A tamper's floating handle slides on this shaft, which also brings the air, up to 15 L/s of free air at 5.5 to 6.9 bar, down into the body. With heights from the floor of the body's socket, the socket is 28.00 mm wide and 32.5 mm deep over a 24 mm air chamber; the handle's bronze nut, 28 mm in the bore, slides with its lower face between 37 and 156 mm; and a guide ring, 22 mm in the bore, sits from 300 to 318 mm and is pushed upwards by a spring with 98 to 431 N. A sideways pull on the handle bends the shaft with 243 N·m at the socket's mouth; it runs in oily air, the spring has to be compressed over it in assembly, and we need 400 a year.

Bending and sliding wear decide the material: 42CrMo4, turned from thick tube, drilled, hardened and ground.

The running part is 27.95 mm, which gives the nut 0.05 mm of play. The end in the socket is ground to 28.05 mm with a tapered lead-in. That press fit holds roughly 30 kN at a friction of 0.1, against a spring pull of 431 N, so it needs no thread.

A 14 mm bore gives the air 154 mm² and leaves a 7 mm wall. The bending stress is 243,000 / 2,009 mm³ = 121 MPa.

At 300 mm the shaft steps down to 21.9 mm for the guide ring. A groove at 318 mm takes a standard 22 mm circlip, which holds the ring against the spring. A 4 mm cross hole at 278 mm takes a rod while the spring is being fitted, and later lets air pass round the ring.

The part in OpenSCAD (millimetres):

```openscad
// Centre shaft.

$fn = 96;

RUN = 0.05;
SLIP = 0.1;
TIGHT = 0.05;  // interference, added to the shaft
BODY_L = 171;
SHAFT_BORE = 28;
SOCKET_Z = 136;
BUFFER_SEAT_Z = BODY_L - 2.5;
CUSHION = 2;
NUT_L = 57;
SPRING_SEAT_L = 210;
TIP_D = 22;
THRUST_L = 18;
PILOT_L = 4;
PRESSED_L = BUFFER_SEAT_Z - SOCKET_Z;
TIP_Z = BODY_L - SOCKET_Z + CUSHION + NUT_L + SPRING_SEAT_L - PILOT_L;
SHAFT_L = TIP_Z + THRUST_L + 5.5;
SHAFT_AIR_D = 14;
// the hole takes a rod while the spring is fitted, and lets the air round the thrust ring
ROD_HOLE_D = 4;
ROD_HOLE_Z = TIP_Z - 22;
CHAMFER = 1;

// [diameter, z], from the bottom up
SHAFT_OUTSIDE = [
    [SHAFT_BORE - 1, 0],
    [SHAFT_BORE + TIGHT, 2],
    [SHAFT_BORE + TIGHT, PRESSED_L],
    [SHAFT_BORE - RUN, PRESSED_L],
    [SHAFT_BORE - RUN, TIP_Z - CHAMFER],
    [SHAFT_BORE - RUN - 2 * CHAMFER, TIP_Z],
    [TIP_D - SLIP, TIP_Z],
    [TIP_D - SLIP, SHAFT_L - CHAMFER],
    [TIP_D - SLIP - 2 * CHAMFER, SHAFT_L]
];

// [diameter, z], from the top down
SHAFT_INSIDE = [
    [SHAFT_AIR_D + 2 * CHAMFER, SHAFT_L],
    [SHAFT_AIR_D, SHAFT_L - CHAMFER],
    [SHAFT_AIR_D, CHAMFER],
    [SHAFT_AIR_D + 2 * CHAMFER, 0]
];

groove_d = 21;
groove_start = TIP_Z + THRUST_L;
groove_end = groove_start + 1.3;

module shaft() {
    rotate_extrude()
        polygon([for (p = concat(SHAFT_OUTSIDE, SHAFT_INSIDE)) [p[0] / 2, p[1]]]);
}

module clip_groove() {
    translate([0, 0, groove_start])
        linear_extrude(groove_end - groove_start)
            difference() {
                circle(d = SHAFT_BORE);
                circle(d = groove_d);
            }
}

module rod_hole() {
    translate([0, 0, ROD_HOLE_Z])
        rotate([0, 90, 0])
            cylinder(h = 2 * SHAFT_BORE, d = ROD_HOLE_D, center = true);
}

difference() {
    shaft();
    clip_groove();
    rod_hole();
}
```
